Each driven wheel of a 300 g toy robot needs a tyre that grips smooth floors and tables. The axle runs 28 mm above the floor. Measured outward from its inner end, the hub has a flange of 24.6 mm radius from 0 to 1.2 mm, and then a rim of 23.5 mm radius up to 6.2 mm. Six half-round keys of 0.7 mm radius, evenly spaced, stand on the rim from the flange to 3.6 mm. The body's side lies 1.1 mm inside the hub's inner end, and a cap of 27.3 mm radius closes the wheel at 6.2 mm. A child may twist the wheel with 75 mN m, or lean on the toy with 37 N a wheel. Production takes 400,000 tyres a year.

Grip calls for a soft material, and volume for one that moulds fast without curing, so this is a black TPE moulding. It is 6.4 mm wide and starts 0.2 mm inside the hub's flange, which leaves 0.9 mm to the body.

Its bore is 0.25 mm smaller in radius than the rim. That stretch of 1 percent holds it snug but still lets it be pushed on by hand. A child's 75 mN m makes 3.2 N at the rim. Six keyways take this, so friction doesn't have to. They are open at the inner end, and slide straight over the keys. The hub's flange and the cap then shut the tyre in from both sides.

The tread has 64 cross ribs, 0.4 mm high and up to 28 mm radius, beside a plain band of 1.4 mm at the outer edge. The ribs stand 0.14 mm above this band, so the mould parts at their outer ends, 1.1 mm from that edge. From there the ribs draw along the axle without slides.

The model, in CadQuery:

```python
"""Tyre. Heights run outward along the axle from the robot's middle; the hub's inner end lies at 32.6."""

import cadquery as cq

DRAFT = 0.7
AXLE_Z = 28
TYRE_R, TYRE_IN, TYRE_OUT, TREAD_RIBS, TREAD_H, TREAD_BAND = AXLE_Z, 32.4, 38.8, 64, 0.5, 1.4
RIM_R = 23.5
FLANGE_R = 24.6
FLANGE_T = 1.2
RIM_SEAT, RIM_KEYS, RIM_KEY, TYRE_STRETCH = 36.2, 6, 1.4, 0.25  # the tyre's seat ends here; half-round keys

tyre = (
    cq.Workplane("XZ")
    .polyline([
        (FLANGE_R + 0.05, TYRE_IN),
        (TYRE_R - TREAD_H - 0.4, TYRE_IN),
        (TYRE_R - TREAD_H, TYRE_IN + 0.4),
        (TYRE_R - TREAD_H + 0.1, TYRE_OUT - TREAD_BAND),
        (TYRE_R - 0.15, TYRE_OUT - TREAD_BAND),
        (TYRE_R - 0.15, TYRE_OUT - 0.4),
        (TYRE_R - 0.55, TYRE_OUT),
        (RIM_R - 0.1, TYRE_OUT),
        (RIM_R - TYRE_STRETCH, RIM_SEAT),
        (RIM_R - TYRE_STRETCH, TYRE_IN + FLANGE_T + 0.2),
        (FLANGE_R + 0.05, TYRE_IN + FLANGE_T + 0.2),
    ])
    .close()
    .revolve(360, (0, 0, 0), (0, 1, 0))
)

# The ribs narrow from the tread band toward the tyre's inner side
rib_top = TYRE_OUT - TREAD_BAND + 0.3
tread = (
    cq.Workplane(cq.Plane((0, 0, rib_top), (1, 0, 0), (0, 0, -1)))
    .polyline([(TYRE_R - 1, -1.1), (TYRE_R - 0.01, -0.7), (TYRE_R - 0.01, 0.7), (TYRE_R - 1, 1.1)])
    .close()
    .extrude(rib_top - TYRE_IN - 0.5, taper=DRAFT)
)
treads = (
    cq.Workplane("XY")
    .polarArray(0, 0, 360, TREAD_RIBS)
    .eachpoint(lambda loc: tread.val().moved(loc))
)
tyre = tyre.union(treads)

keys = (
    cq.Workplane("XY", origin=(0, 0, TYRE_IN))
    .polarArray(RIM_R, 30, 360, RIM_KEYS)
    .circle((RIM_KEY + 0.1) / 2)
    .extrude(RIM_SEAT + 0.1 - TYRE_IN)
)
tyre = tyre.cut(keys)

result = tyre
```
